One spindle in the middle of a servo's gear train has to carry a wheel and drive the next one. Measure along it from the front bush's flange face.

- Bushes: 2.5 mm bores. The flange faces are at 0 and 9.95 mm; keep 0.15 mm end play. Each bore reaches 3.3 mm beyond its flange face.
- Driven wheel: 36 teeth, module 0.4, shift -0.4, at 3.7 to 6.0 mm; centre distance 9.4 mm, ratio about 3.27.
- Carried wheel: 1.6 mm thick, front face at 6.4 mm, fitted from the rear. It is hardened, and only a plain bore in it can be ground true afterwards.
- A neighbouring wheel's teeth pass 2.17 mm from this axis between 8.4 and 9.5 mm.

Stall torque is 0.43 N m, with up to 145 N on the rear bush; free speed is 1,450 rpm. Our hobs need room to run out past the teeth. Greased, 1,500 a year.

The ratio gives 11 teeth, and the centre distance a shift of +0.4. A loose pinion this small, root 3.72 mm, would have little wall round an axle, so I cut the teeth on the spindle itself. It is turned, hobbed, case-hardened and ground in 16MnCr5.

The collar between the bushes is 3.5 mm thick. That is below the tooth roots, so the hob runs out freely, and it passes the neighbouring wheel with 0.42 mm to spare. Its length of 9.8 mm leaves the 0.15 mm end play. The journals are 2.488 mm. At the rear one, 145 N acting 1.7 mm from the shoulder bends it at about 160 MPa.

The working teeth are 2.9 mm long and overlap the driven wheel on both sides. Behind them the same teeth are turned down to hold the carried wheel: a ground step of 5.0 mm, 0.7 mm long, centres it, and a 4.7 mm spline drives it.

CAD program (FreeCAD, mm):

```python
"""Second pinion shaft.

z = 0 is the carried wheel's front face, 6.4 mm behind the front bush's flange face; +Z points to the rear.
Depths count from the servo's front face, which lies 4.8 mm in front of that flange face.
"""

import math
import FreeCAD as App
import Part
from FreeCAD import Vector

COVER_T = 15
BOSS_AT = 4.3
DECK_SINK = 0.25
DECK_AT = COVER_T + DECK_SINK
RUNNING = 0.012
END_PLAY = 0.15
# module, teeth, shift, backlash
PINIONS = [(0.3, 13, 0.4, 0.02), (0.4, 12, 0.4, 0.02), (0.4, 11, 0.4, 0.02), (0.6, 11, 0.4, 0.015), (0.8, 15, 0.25, 0.015)]  # motor, gears 1 to 4
PRESSURE_ANGLE, ROOT_ROUND = 20, 0.3
THRUST_T = 0.5
STACK_FRONT, STACK_REAR = BOSS_AT + THRUST_T, DECK_AT - THRUST_T - END_PLAY  # the room between the thrust faces, less the end play
PINION_AT = [(13.2, 16.5), (10.9, 13.2), (8.3, 11.2), (STACK_FRONT, 8.5), (8.1, STACK_REAR)]  # depths of the teeth; the wheels pass 0.4 apart
WHEEL_T = [None, 1.1, 1.6, 2.3, 3.2, 5.3]
STUB_D = [None, 5, 4.7, 6.9, 12.6]  # each pinion's teeth, turned down, are the spline that drives its wheel
SPIGOTS = {2: (5, 0.7), 3: (7.5, 1), 4: (13.2, 1.4)}
STUB_PROUD = [None, 0.3, 0, 0.1, 0.1]  # the first wheel's teeth pass over the flange of gear 2's bush
STUB_BREAK = 0.15
JOURNAL_D, COLLAR_D, JOURNAL_AT, JOURNAL_BREAK = 2.5, 3.5, (1.8, 17.9), 0.3


def polar(distance, angle):
    return Vector(distance * math.cos(math.radians(angle)), distance * math.sin(math.radians(angle)), 0)


def tip_d(gear):
    module, teeth, shift, backlash = gear
    return module * (teeth + 2 + 2 * shift)


def root_d(gear):
    module, teeth, shift, backlash = gear
    return module * (teeth - 2.5 + 2 * shift)


def turned(*points):
    """A profile of (radius, z) points, revolved about Z; the seam lies on -X, in a gap between teeth."""
    corners = [Vector(-r, 0, z) for r, z in points]
    section = Part.Face(Part.makePolygon(corners + corners[:1]))
    return section.revolve(Vector(0, 0, 0), Vector(0, 0, 1), 360)


def toothed(gear):
    """Involute teeth, the first on +X."""
    module, teeth, shift, backlash = gear
    pressure = math.radians(PRESSURE_ANGLE)
    base, top, foot = module * teeth / 2 * math.cos(pressure), tip_d(gear) / 2, root_d(gear) / 2
    thickness = module * (math.pi / 2 + 2 * shift * math.tan(pressure)) - backlash
    involute = lambda angle: math.tan(angle) - angle
    half = lambda r: math.degrees(thickness / (module * teeth) + involute(pressure) - involute(math.acos(min(1, base / r))))
    start = max(base, foot + ROOT_ROUND * module)
    radii = (start, (start + top) / 2, top)
    outline = []
    for i in range(teeth):
        middle = 360 * i / teeth
        rising, falling = ([polar(r, middle + way * half(r)) for r in radii] for way in (-1, 1))
        outline += [
            Part.Arc(*rising).toShape(),
            Part.Arc(rising[2], polar(top, middle), falling[2]).toShape(),
            Part.Arc(*falling[::-1]).toShape(),
            Part.Arc(falling[0], polar(foot, middle + 180 / teeth), polar(start, middle + 360 / teeth - half(start))).toShape(),
        ]
    return Part.Face(Part.Wire(outline))


def stub_length(k):
    return WHEEL_T[k] + STUB_PROUD[k]


def pinion_length(k):
    return PINION_AT[k][1] - PINION_AT[k][0]


def press_seat(k):
    """Diameter and length of the step that wheel k is pressed on."""
    return SPIGOTS.get(k, (STUB_D[k], stub_length(k)))


def stub_profile(k):
    """(diameter, z) from the stub's end to the shoulder that the wheel seats on."""
    (d, length), top = press_seat(k), stub_length(k)
    spline = [(STUB_D[k] - 2 * STUB_BREAK, top), (STUB_D[k], top - STUB_BREAK), (STUB_D[k], length)] if k in SPIGOTS else []
    step = [(d - 2 * STUB_BREAK, length), (d, length - STUB_BREAK), (d, 0)]
    return [*dict.fromkeys(spline + step)]


def pinion(k):
    """The working teeth lie below z = 0, the stub for the wheel above."""
    outline = toothed(PINIONS[k]).translated(Vector(0, 0, -pinion_length(k)))
    blank = outline.extrude(Vector(0, 0, pinion_length(k) + stub_length(k)))
    clear = tip_d(PINIONS[k])
    return blank.cut(turned(*[(d / 2, z) for d, z in stub_profile(k)], (clear, 0), (clear, stub_length(k))))


k = 2

front, rear, first, last = (depth - PINION_AT[k][1] for depth in (*JOURNAL_AT, STACK_FRONT, STACK_REAR))
journal, collar = (JOURNAL_D - RUNNING) / 2, COLLAR_D / 2
shaft = turned((0, front), (journal - JOURNAL_BREAK, front), (journal, front + JOURNAL_BREAK),
               (journal, first), (collar, first), (collar, last), (journal, last),
               (journal, rear - JOURNAL_BREAK), (journal - JOURNAL_BREAK, rear), (0, rear))

result = shaft.fuse(pinion(k))
Part.show(result)
```
